A 20 t machinery skate has a welded frame whose long sides, 10 x 128 mm in S355, are too weak alone in the middle. This part reinforces the front one from inside. From the frame's middle, it has the length between two bearing walls, whose faces stand at 200.5 mm each way. The deck's underside is 140 above the floor and the side plate's lower edge 12. A motor flange leaves 12 mm of room inward from the side plate. Walls that hold the reducers, 142 from the middle, will be cut to meet this part. There, this side of the frame bends with about 7.3 kN m. It is enclosed and painted. The yearly need is 300.

Alone, the side plate would see 7.3 kN m / 27,300 mm3 = 267 MPa beside the reducer wall, before any weld peak. With a strip 8 mm thick and 120 high, the two have 44,300 mm3 together and see about 165 MPa, without counting the deck. Eight millimetres also leaves 4 in front of the motor flange.

It is the same S355, since the two plates are welded together and strain together. The length is 401 mm, wall to wall. The top meets the deck. The lower edge stops 8 mm above that of the side plate, which leaves a ledge for a fillet weld.

It is a plain rectangle, laser cut. Nobody touches its edges once the frame is closed, so they stay square.

The part in FreeCAD (millimetres):

```python
"""Front doubler."""

import FreeCAD as App
import Part
from FreeCAD import Vector

FRAME_TOP = 140
BEARING_X, BEARING_WALL_T = 213, 25  # middle of the inner bearings and of their wall
BEARING_WALL_X = BEARING_X - BEARING_WALL_T / 2
DOUBLER_T = 8
DOUBLER_BOTTOM = 20

half = BEARING_WALL_X
bottom = DOUBLER_BOTTOM
thick = DOUBLER_T

plate = Part.makeBox(2 * half, FRAME_TOP - bottom, thick, Vector(-half, bottom, 0))

result = plate
Part.show(result)
```
